At the front of a tracked robot, two side plates 250 mm apart inside must be tied together beside the idlers, whose M4 axles slide from 4 mm behind to 0.5 mm ahead of their nominal line to tension the tracks. With that line as datum, each plate has a free hole for an M3 screw 20.4 mm behind and 7.75 mm below, the deck lies 36 mm above, and a 10 mm flange nut on each axle clamps this part to the plate's inner face, over a slot 12.3 mm high, with about 1,900 N while the track pulls the idler back with up to 52 N. One side must be adjustable without disturbing the other; 1,000 a year are needed, for dry and dusty use.

If the axles alone held the strap, loosening one to tension a track would free that end of the frame. So each end also gets its own M3 screw, in an ear that reaches back to the plate's free hole.

I laser cut the strap from 3 mm 5052 aluminium, bend a tab down at each end and anodise it black. The laser cuts the clinch nuts' 4.2 mm holes too. The nuts are pressed in after anodising, and hold by the sheet that flows into their grooves. The strap is 20 mm wide and its top lies 13.5 mm above the axle line, well under the deck.

Each tab has a slot 4.3 mm wide and 8.8 mm long, which gives the axle its full 4.5 mm of travel. With a friction of 0.15, 1,900 N holds 285 N on one face alone, over five times the track's pull. But the nut lies over the plate's slot and bends the tab. In 2.5 mm sheet that would give 950 N x 2.8 mm / (11.2 x 2.5² / 6) = 230 MPa, about a fifth above this alloy's yield of about 190. So the strap is of 3 mm sheet: 950 N x 2.8 mm / (11.2 x 3² / 6) = 158 MPa, about a sixth below yield. The tightening torque must still be tested.

CAD program (CadQuery, mm):

```python
"""Front strap. The idlers' axles lie on the x axis."""

import math
import cadquery as cq

STRAP_T = 3  # in 2.5 sheet the axles' nuts would bend the tabs beyond yield
PLATE_IN = 125  # inner face of a side plate
M4_HOLE = 4.3
CLINCH_NUTS = {3: (4.2, 6.3, 1.5), 4: (5.4, 7.9, 2)}  # self-clinching nuts and posts: hole, body, height
M3_CLINCH = CLINCH_NUTS[3][0]
STRAP_W, STRAP_RISE, STRAP_DROP = 20, 13.5, 13  # the strap between the idlers: its tabs reach so far above and below the axles
EAR_R = 5.25  # round the strap's own screw
TENSION_OUT, TENSION_IN = 0.5, 4
SHAFT_OFF = 7
MOTOR_RING = 31
MOTOR_HOLES = [(SHAFT_OFF + MOTOR_RING / 2 * math.cos(a), MOTOR_RING / 2 * math.sin(a))
               for a in (math.radians(30 + 60 * k) for k in range(6))]
EAR = (-MOTOR_HOLES[-1][0], MOTOR_HOLES[-1][1])  # from an idler's axle to the spare motor hole that takes the front strap's screw


def cross_member(thickness, width, rise, tab):
    """Spans between the plates, with a tab turned down at each end; its top lies at z = rise."""
    inside = (
        cq.Workplane("XY")
        .box(2 * (PLATE_IN - thickness), width, 2 * tab)
        .edges("|Y").fillet(thickness)
        .translate((0, 0, rise - thickness - tab))
    )
    return (
        cq.Workplane("XY")
        .box(2 * PLATE_IN, width, tab)
        .edges("|Y and >Z").fillet(2 * thickness)
        .translate((0, 0, rise - tab / 2))
        .cut(inside)
    )


def strap_tab():
    """The front strap's tab, round the idler's axle; the ear points to the rear."""
    half, top, end, shoulder = STRAP_W / 2, STRAP_RISE - 2 * STRAP_T, EAR[0] - EAR_R, EAR[1] + EAR_R
    rounded = [(-half, shoulder), (end, shoulder), (end, -STRAP_DROP), (half, -STRAP_DROP)]
    slot = (
        cq.Workplane("YZ")
        .center((TENSION_OUT - TENSION_IN) / 2, 0)  # each idler slides by itself
        .slot2D(TENSION_OUT + TENSION_IN + M4_HOLE, M4_HOLE)
        .extrude(STRAP_T)
    )
    screw = cq.Workplane("YZ").center(*EAR).circle(M3_CLINCH / 2).extrude(STRAP_T)
    return (
        cq.Workplane("YZ")
        .polyline([(half, top), (-half, top), *rounded]).close()
        .extrude(STRAP_T)
        .edges("|X and (not >Z)").fillet(4)
        .cut(slot)
        .cut(screw)
    )


member, tab = cross_member(STRAP_T, STRAP_W, STRAP_RISE, 2 * STRAP_T + 1), strap_tab()
result = (
    member
    .union(tab.translate((-PLATE_IN, 0, 0)))
    .union(tab.translate((PLATE_IN - STRAP_T, 0, 0)))
)
```
